- Limits a robot's column to 364° of turn. It hangs from the turning table and meets a post on the fixed base.
- Datum: its level pivot axis, which points outward from the column.
- Pivot: a shoulder screw Ø20, with 20 mm between table and screw head.
- It must swing 35° either way. There it lies against a table cheek, whose face is 22 mm from the pivot axis and ends 65 mm below it.
- The Ø50 post ends in a cone with its flank at 35°, from 89 to 79 mm below the pivot.
- The base's top is 138 mm below the pivot and must be cleared.
- Load: about 65 kN square to the flank, 87 mm along it from the pivot, in a full overrun. The post then bends and its head drops.
- Oily air; 2,000 a year.

When the bar has swung 35°, the post presses on one flank 81 to 93 mm from the pivot. The table's cheek ends at 95 mm on the other flank, and so lies right opposite. The bar is therefore squeezed and hardly bent, and a flat piece of C45 is enough. It is laser-cut from 19.05 mm plate, which leaves 0.95 mm of end play on the 20 mm shoulder. Only the eye is drilled, because a laser cut through plate this thick can be off by more than the eye's play of 0.3 mm.

The width of 44 mm puts both flanks 22 mm from the pivot, so they lie flat on the cheeks. The eye is Ø20.3, free enough for the bar to fall back by its own weight. It reaches 131 mm below the pivot. That is more than first contact needs, but the flank must stay in front of the post while the post bends and its head drops. The tip still clears the base by over 6 mm at every angle. The corners are rounded with R20 at the eye and R10 at the tip, and the bar is blackened against rust.

The model, in OpenSCAD:

```openscad
// Swing stop. The pivot axis is z, pointing outward from the table's face at z = 0; +x is down when the bar hangs.

$fn = 96;
eps = 0.01;

STOP_W = 44;
STOP_T = 19.05;
SHOULDER_D = 20;
STOP_END = 131;
EYE_END_R = 20;
FREE_END_R = 10;

module stop_outline() {
    hull()
        for (side = [-1, 1]) {
            translate([-STOP_W / 2 + EYE_END_R, side * (STOP_W / 2 - EYE_END_R)])
                circle(r = EYE_END_R);
            translate([STOP_END - FREE_END_R, side * (STOP_W / 2 - FREE_END_R)])
                circle(r = FREE_END_R);
        }
}

module stop_eye() {
    translate([0, 0, -eps])
        cylinder(d = SHOULDER_D + 0.3, h = STOP_T + 2 * eps);
}

difference() {
    linear_extrude(height = STOP_T)
        stop_outline();
    stop_eye();
}
```
